Seal under the plastic cap of a robot's wrist joint, against oil mist and splashes (IP54). The cap comes off for service.

- Lower face: the end of a tube, outside Ø74.2 and bore Ø68.6, cut at 21° from square, so the face is an elliptical ring
- Upper face: a ledge in the cap, about 1.2 mm wide and just inside the skirt, parallel to the lower face and 2.0 mm away once the cap is down
- The cap's skirt surrounds the joint just outside Ø74.2
- Three M3 screws at 0.4 N m pull the cap down; the moulded cap may not be bent by the seal
- Quantity: 6,000 a year

Three light screws and a plastic cap call for a soft seal, so this is closed-cell foam. It is 3 mm thick and squeezed to 2.0 mm, or by a third. That takes up the moulding's unevenness without bowing the cap between its screws.

A flat ring cut with a steel-rule die needs no other shaping, but it has to be an ellipse: a round tube cut at 21° is longer by 1 / cos 21° = 1.07 in one direction. The outer edge measures 79.3 × 74.0 mm, 0.1 mm a side inside the tube's edge on the short axis, where it clears the skirt. The inner edge is 72.6 × 67.8 mm. The ring is thus 3.1 mm wide at its narrowest and covers nearly the whole of the 2.8 mm wide end. Only its outer 1.2 mm or so lies under the cap's ledge and is squeezed; the seal is made there.

On the long axis the skirt would catch the foam if the ring lay on the tube. The ring's edge is square to the slanted face, while the skirt comes down along the joint: on the tube's low side the top of the foam leans out by 3 × sin 21° = 1.1 mm, about 0.8 mm into the skirt's path. So press the ring into the cap first, against the ledge, and fit both together.

CAD program (build123d, mm):

```python
"""Small cap gasket."""

from math import cos, radians
from types import SimpleNamespace as Sizes
from build123d import *

WRIST_STEP = 94.65
LIP_GAP = 0.1  # a port's lip stays off the flange, so that the screws clamp the floor


class Seam(Sizes):
    """Hexagon screws stand in a port, drop through keyholes in a flange and lock with a twist; a flat ring covers their heads."""

    step = 0.8  # the flat ring's seat on the flange's side of the spanner gap
    seat_deep = 0.9
    band_cover = 0.6  # of the flat ring as moulded, over its seats
    band_play = 0.5  # it lies against the flange's rim, and stays this far off the step that turns past it
    stretch = 1.03  # seat over moulded bore: 110.9 goes on 114.2, and 71.1 on 73.2

    def __init__(self, **sizes):
        super().__init__(**sizes)
        self.seat_r = self.r - self.seat_deep
        self.bearing_face = self.rim + self.step
        self.first = 180 / self.count
        self.bore_r = self.bolt_r - self.m - 1


SMALL_SEAM = Seam(r=37.5, rim=1.7, band=5.8, spigot_r=35.5, spigot=4, bolt_r=31, count=8, m=3, tap=6, key_d=6.8, twist=12)
STAR = Sizes(seat=5.2, lining=0.8, friction=0.4, thickness=1.2, washer=0.8, spring=3, face=3.5, play=0.1)
SHAFT_FLAT = Sizes(deep=0.6, at=180, run_out=0.3)  # drives the pressure washer and the code wheel
STANDOFF = Sizes(flats=5, m=3, thread=6, lower=20, middle=10, upper=16)  # locked, at 0.8 N m; the cap screws go in dry at 0.4 N m and cannot turn them
BOARD = 1.6
BRACKET = Sizes(thickness=1.5, arm=8.5, ring=6, corner=1.5, bend=1.5, pad_wide=19, pad_deep=12, tab_wide=19, tab=4.5)
GUARD = Sizes(gap=0.5, neck=6, drop=4, wide=15, below=1.5, window=4, window_high=7, tie_below=5)  # the bracket's tongue between wires and brake star
READHEAD = Sizes(deep=8, wide=16, high=4, screws=11, screw=8, gap=0.5)
CODE_WHEEL = Sizes(top=17, hub=3.6, hub_wall=2.5, disc=0.8, screw=3, screw_z=14.9)
TUBE_BEARING = Sizes(section=3, width=4, flange=0.8)  # F6701 and F6703
MAGNET_RING = Sizes(section=7, high=4.4, track=1.4, hub=5, screw_z=2.9, flat=0.3, flat_long=3)  # carries no torque: its set screw is only snug, and comes out for a change of board
TUBE_BUSH = Sizes(skirt=2.2, wall=0.8, lip=0.8, barb=0.3, groove=1, slit=0.5)  # the wires' edge guard
FOOT = Sizes(thickness=2, flange=5.5, screws=3.3, count=4, m=2, screw=5, flat_at=15)  # the cable tube's flange and its screws, outward from the tube's wall
CAP = Sizes(wall=2, proud=0.3, bead=1.3, bead_top=4, crown_from=1.8, pocket_d=6.6, floor=1.8, boss_d=9.4, draft=1.5, screw=6, washer=0.5,
            step=0.4, lap=2, gap=0.4, skirt=0.15, pad=0.4, pad_wide=19, pad_below=11, rib=0.8, rib_wide=2, gate=3)
GASKET = Sizes(thickness=3, seat=2.15, width=3.1, inset=0.1, shift=0.5)  # closed-cell foam inside the cap's skirt, squeezed by a third: the seat is measured along the joint's axis, and is 2.0 square to the foam


class Joint(Sizes):
    """One size of joint. The gear has the sizes of a hat-type strain wave unit."""

    slide = 1.5  # length of the slide ring
    slide_wall = 0.8
    lip = 2  # the stator's stop, under the deck
    sleeve = 4  # wall round the stator where the wires pass
    plate_lip = 5  # from the rear bearing to the housing's shoulder
    preload_room = 2
    hub_floor = 3.5  # the output flange, under the front bearing
    pilot = 2.5  # height of the output flange's rim round the circular spline
    relief = 0.15  # of the shaft behind the rear bearing's seat

    def __init__(self, **sizes):
        super().__init__(**sizes)
        seam = self.seam
        self.r = seam.r
        self.room_r = self.r - self.wall
        self.rim_r = self.r - CAP.step
        self.face = -self.out - seam.spigot
        self.spline = -self.out + seam.bearing_face
        self.neck = -self.out + seam.rim + seam.band
        self.end = self.neck - self.slide
        self.race = self.spline + self.spline_w
        self.brim = self.race + self.race_w
        self.plate = self.brim + self.brim_w
        self.shoulder = self.plate + self.plate_w
        self.stack = self.deck - self.lip - self.stack_w
        self.rear = self.shoulder - self.plate_lip - self.bearing.width
        self.collar = self.race + self.cam_hub
        self.cam = self.race - self.cam_w  # the cam lies wholly under the teeth
        self.front = self.cam - 0.5 - self.bearing.width
        self.hub = self.front - self.hub_floor
        self.shaft_r = self.bearing.bore_r - 0.5
        self.flat_r = self.shaft_r - SHAFT_FLAT.deep
        self.shaft_top = self.deck + CODE_WHEEL.top - CODE_WHEEL.disc
        self.star = self.deck + STAR.seat + STAR.lining
        self.washer = self.star + STAR.thickness + STAR.lining
        self.clip = self.washer + STAR.washer + STAR.spring
        self.guard = self.stator_r + self.sleeve + GUARD.gap
        self.board = self.deck + STANDOFF.lower
        self.bracket = self.board + BOARD + STANDOFF.middle
        self.bracket_top = self.bracket + BRACKET.thickness
        self.boss = self.bracket_top + STANDOFF.upper
        self.magnet = self.bracket_top + TUBE_BEARING.flange
        self.tube_foot = self.hub - FOOT.thickness
        self.tube_top = self.magnet + MAGNET_RING.high + LIP_GAP + TUBE_BUSH.skirt
        self.bush = self.tube_top - TUBE_BUSH.skirt
        self.read_r = self.tube_r + MAGNET_RING.section + READHEAD.gap + READHEAD.deep / 2


SMALL = Joint(
    name="Small", seam=SMALL_SEAM, out=48, port=WRIST_STEP - 48, wall=3.2, flank=15, crotch=2, deck=1,
    rim_z=24, slant=21, cap_top=57, cap_r=35.3, cap_round=7, dome=1,
    gear_size=14, gear_r=35, spline_w=7, race_w=14.1, brim_w=2.4, plate_w=3, spline_r=25, race_r=26.5, flex_r=18,
    gear_bolt_r=32, gear_count=8, gear_screw=25, gear_tap=6.5, flange_bolt_r=22, flange_count=8, flange_screw=16, flange_sink=3.2, m=3,
    bearing=Sizes(name=6803, bore_r=8.5, r=13, width=5, inner_r=9.95), hub_r=14,
    cam_w=5.5, cam_hub=1.5, cam_seat_r=8.5, collar_r=11, collar_w=2.5, waist_r=9.5, shaft_bore_r=6.5,  # solid only to 25.1, which leaves no room for screws: keyed
    clutch=Sizes(strip=0.2, wide=1.8, turns=3, free=5.5, newtons=32),  # the star slips at 0.25 N m, 25 N m at the joint
    preload=Sizes(strip=0.3, wide=2, turns=2, free=3.8, newtons=60),  # against 40 N
    clip_w=1, clip_deep=0.4, cap_pads=(147, 213), dowel_at=168,
    stator_r=25, stack_w=14, winding=3.3, gap_r=15, tube_r=6, tube_bore_r=5,
    motor=Sizes(torque=0.26, amps=2, peak=0.5, wire="AWG22 silicone", wire_d=1.7, channel=8, plug=14),  # 3.9 A; 34 V
    star_arm=7, star_ring=12.5, star_root=10, pin_d=4, pin_guide=15,  # 480 N: 650 and 570 MPa
    pin_r=28, pin_at=148, post_r=29.5, posts=(60, 180, 300), read_at=180, wheel_r=18, board_r=33.3, board_flat=25,
    sockets=dict(J1=(20, -27), J2=(26.5, 81), J3=(20, 25), J4=(27, 102), J5=(21.5, 266), J6=(28, 121), J7=(26.5, 223)),
)


def gasket_radii(j):
    """Long and short radius of the outer and of the inner edge."""
    return [(r / cos(radians(j.slant)), r) for r in (j.rim_r - GASKET.inset, j.rim_r - GASKET.inset - GASKET.width)]


j = SMALL

outer, inner = gasket_radii(j)
with BuildPart() as gasket:
    with BuildSketch():
        Ellipse(*outer)
        Ellipse(*inner, mode=Mode.SUBTRACT)
    extrude(amount=GASKET.thickness)

result = gasket.part
```
